Lower half of the clamp that anchors a rover's data cable, so that the rover can be dragged home by it. Datum: floor's top, below the cable, at the rear panel's inner face.

- Cable: 5.5 mm diameter, axis 15 mm above the floor, square to the panel.
- The upper half has two ribs across the cable, 8 and 16 mm from the panel, each pressing 0.7 mm into it.
- Two M3 screws come up through the floor, 9 mm either side of the cable and 12 mm from the panel, and draw both halves together, with lock nuts in the upper half.
- Pull on the cable: 105 N toward the panel.
- The cable's data pairs must not be crushed.
- 20 per year.

A straight pull of 105 N has to be held without squashing the data pairs. I don't rely on pressure alone. Three ribs cross the groove at 4, 12 and 20 mm from the panel, between and beside the upper half's two. The cable snakes through them, and each rib presses in only 0.7 mm.

The split face stops 0.75 mm short of the cable's axis. Tightening the screws therefore loads the cable and not the faces, and some variation in cable size is taken up. But nothing in the part stops the screws: the ribs' 0.7 mm holds for a 5.5 mm cable with the faces 1.5 mm apart, and closing that gap would squeeze the cable by another 1.5 mm and could crush the pairs. So the screws are tightened only until a gauge 4 mm thinner than the cable as measured, 1.5 mm for a 5.5 mm cable, just slides between the faces, and the lock nuts keep them there.

The block is 30 x 24 mm and stands against the rear panel. The pull, 15 mm above the floor, pushes it onto the panel and doesn't have to be held by the two screws in bending.

Small cross ribs in a groove are awkward to mill, and 20 a year don't justify a mould, so it is sintered in PA12. The grip needs a pull test.

CAD program (build123d, mm):

```python
"""Tether saddle. The origin is on the cable's axis, 12 mm from the panel; z points down to the floor."""

from build123d import *

SHEET = 5
CLEARANCE = 28
FLOOR_Z = CLEARANCE + SHEET
M3_CLEAR = 3.6
TETHER_Z = 48
TETHER_D = 5.5
CLAMP_W = 30
CLAMP_L = 24
CLAMP_PITCH = 18
CLAMP_GAP = 1.5
RIB_D, RIB_BITE, RIB_PITCH = 3, 0.7, 8
height = TETHER_Z - FLOOR_Z
ribs = 3

with BuildPart(mode=Mode.PRIVATE) as block:
    with BuildSketch(Plane.XY.offset(CLAMP_GAP / 2)):
        RectangleRounded(CLAMP_W, CLAMP_L, 3)
        with GridLocations(CLAMP_PITCH, 0, 2, 1):
            Circle(M3_CLEAR / 2, mode=Mode.SUBTRACT)
    extrude(amount=height - CLAMP_GAP / 2)
    Cylinder(TETHER_D / 2, CLAMP_L, rotation=(90, 0, 0), mode=Mode.SUBTRACT)
    with Locations((0, 0, (TETHER_D + RIB_D) / 2 - RIB_BITE)), GridLocations(0, RIB_PITCH, 1, ribs):
        Cylinder(RIB_D / 2, TETHER_D, rotation=(0, 90, 0))

result = block.part
```
